Under a rail runs a ball-guide block, pulled by a toothed belt. This part joins block, belt and a carriage below. Datum: the middle of the block's lower face; x runs along the rail.

- Block: M3 threads at x ±8, y ±7.5, 3 mm deep.
- Belt: 2 mm pitch, 6 mm wide, teeth up, its tooth roots 2.3 mm below the datum. Both ends finish here, and one can pull with 114 N.
- Carriage: 24 mm wide, held by M3 screws from below at x ±27, y ±7. Two ribs on it, 16 mm long and 6.3 mm wide, at x ±25, press the belt up. It has recesses for screw heads under the block's threads.
- The rail's channel is 21 mm wide, and its underside lies 5 mm below the datum. The carriage must clear it.
- Two magnets, 4 mm across and 3 mm long, sit flush in the front side at x ±21.
- A robot leg pulls on the carriage with up to 120 N, of which up to 70 N acts sideways, 64 mm below the datum.
- Travel: ±640 mm between buffers 1360 mm apart.
- Five a year.

With ±640 mm of travel between the buffers, the part may be 80 mm long. I make it 66, enough for a belt grip at each end outside the block's screws. It is 20 mm wide, which leaves 0.5 mm on each side in the channel.

Thickness is 5.5 mm. The carriage then clears the rail by 0.5 mm, and an M3 x 8 screw enters the block by 2.5 of its 3 mm. The leg's 70 N pulls each of the two screws on one side with 70 x 64 / (2 x 15) = 149 N, which is little for an M3 thread.

A trough 6.4 mm wide runs along the underside, up to the belt's tooth roots. Eight grooves at each end take the belt's teeth, so 114 N is 14 N a tooth. The trough is open below: the belt is laid in and the carriage's ribs clamp it.

Five pieces with pockets on two sides are milled from 6061. The magnets' seats are 3 mm deep and stop short of the trough.

CAD program (FreeCAD, mm):

```python
"""Slider. Screwed under the guide's block. The belt's two ends lie in the trough, each with eight teeth in its grooves.
The datum, the middle of the block's lower face, is at z = -7 here."""

import FreeCAD as App
import Part
from FreeCAD import Vector

Y = Vector(0, 1, 0)
Z = Vector(0, 0, 1)
SIDES = (-1, 1)
GUIDE_HEIGHT = 10
RUNNER_W = 20
RUNNER_SCREWS = [(s * 8, t * 7.5) for s in SIDES for t in SIDES]
GUIDE_Z = 3
M3_CLEAR = 3.4
BELT_PITCH = 2
PULLEY_D = 18.6
CARRIAGE_L = 66
SLIDER_H = 5.5
TROUGH_W = 6.4
TEETH = 8
TOOTH_W = 1.2
TOOTH_H = 0.8
SLIDER_TOP, GRIP_L = GUIDE_Z - GUIDE_HEIGHT, TEETH * BELT_PITCH
CARRIAGE_TOP = SLIDER_TOP - SLIDER_H
CARRIAGE_SCREWS = [(s * 27, t * 7) for s in SIDES for t in SIDES]
MAGNET_X = 21
MAGNET_T = 3
MAGNET_SEAT = 4.05
MAGNET_Z = SLIDER_TOP - SLIDER_H / 2


def box(length, width, height):
    """A box centred in x and y, standing on z = CARRIAGE_TOP."""
    return Part.makeBox(length, width, height, Vector(-length / 2, -width / 2, CARRIAGE_TOP))


def bore(d, depth, at, z_dir=Z):
    return Part.makeCylinder(d / 2, depth, at, z_dir * -1)


def tap(d, depth, at):
    """A metric thread, plain at its major diameter."""
    return bore(d, depth, at)


BELT_LAND = -PULLEY_D / 2
GRIP_X = (CARRIAGE_L - GRIP_L) / 2

part = box(CARRIAGE_L, RUNNER_W, SLIDER_H)
part = part.cut(box(CARRIAGE_L, TROUGH_W, BELT_LAND - CARRIAGE_TOP))

groove = box(TOOTH_W, TROUGH_W + TOOTH_W, BELT_LAND + TOOTH_H - CARRIAGE_TOP)
groove = groove.makeFillet(0.5, [e for e in groove.Edges if e.BoundBox.ZLength > 1])
cuts = [
    groove.translated(Vector(s * GRIP_X + (i - (TEETH - 1) / 2) * BELT_PITCH, 0, 0))
    for s in SIDES
    for i in range(TEETH)
]
cuts += [bore(M3_CLEAR, SLIDER_H, Vector(x, y, SLIDER_TOP)) for x, y in RUNNER_SCREWS]
cuts += [tap(3, SLIDER_H, Vector(x, y, SLIDER_TOP)) for x, y in CARRIAGE_SCREWS]
cuts += [bore(MAGNET_SEAT, MAGNET_T, Vector(s * MAGNET_X, -RUNNER_W / 2, MAGNET_Z), Y * -1) for s in SIDES]

result = part.cut(cuts)
Part.show(result)
```
